A welded rocking frame spans the inside of a switch box. It is already in place when this part, its left pivot, is fitted from outside the wall. The frame's other end fixes its position along the axis; here it must be free to float.

Depths from the outer face of the wall:

- Wall: 1.5 mm steel with a 12.2 mm hole, and M4 threads 12 mm from the axis on opposite sides.
- Frame plate: 4.75 to 7.75 mm deep, with a 12.3 mm hole. It rocks through 40°.
- A spring sweeps across the axis from 10.2 mm deep. Stay short of it.

Allow for 700 N sideways on the pivot: about 500 N from the handle's arm and 200 N from the spring. The box is used indoors in the dry, and we build 3,000 a year.

Because the frame is in place first, the pivot must enter through the wall and find the frame's hole. That calls for a plain pin on a flange, turned from 11SMnPb30 bar, drilled and zinc plated.

The pin is 12 mm in diameter, which leaves 0.3 mm of running clearance in the frame plate. It has no shoulder inside, so the plate can float along it. Its length of 10 mm is set from both ends: it must carry the plate out to 7.75 mm and stop before the spring at 10.2 mm. A 1.5 mm chamfer guides it into the hole and still leaves full diameter across the whole plate.

With the load at the plate's middle, bending at the flange is 700 × 6.25 / 170 = 26 MPa.

The flange is 34 mm across and 5 mm thick. Two 4.5 mm holes, 12 mm from the axis, take M4 screws into the wall's threads.

The model, in OpenSCAD:

```openscad
// Trunnion. The rocking frame's left pivot, screwed on from outside; the frame plate floats along it
// z = 0 is the wall's outer face; depths into the box run toward -z

$fn = 96;

M4_HOLE = 4.5;
HUB_D = 34;
HUB_T = 5;
TRUNNION = 12;
TRUNNION_L = 10;
TRUNNION_POINT = 1.5;
TRUNNION_SCREWS = [[0, -12], [0, 12]];

eps = 0.01;

module trunnion() {
    difference() {
        rotate_extrude()
            polygon([
                [0, -TRUNNION_L],
                [TRUNNION / 2 - TRUNNION_POINT, -TRUNNION_L],
                [TRUNNION / 2, -TRUNNION_L + TRUNNION_POINT],
                [TRUNNION / 2, 0],
                [HUB_D / 2, 0],
                [HUB_D / 2, HUB_T],
                [0, HUB_T]
            ]);

        for (p = TRUNNION_SCREWS)
            translate([p[0], p[1], -eps])
                cylinder(d = M4_HOLE, h = HUB_T + 2 * eps);
    }
}

trunnion();
```
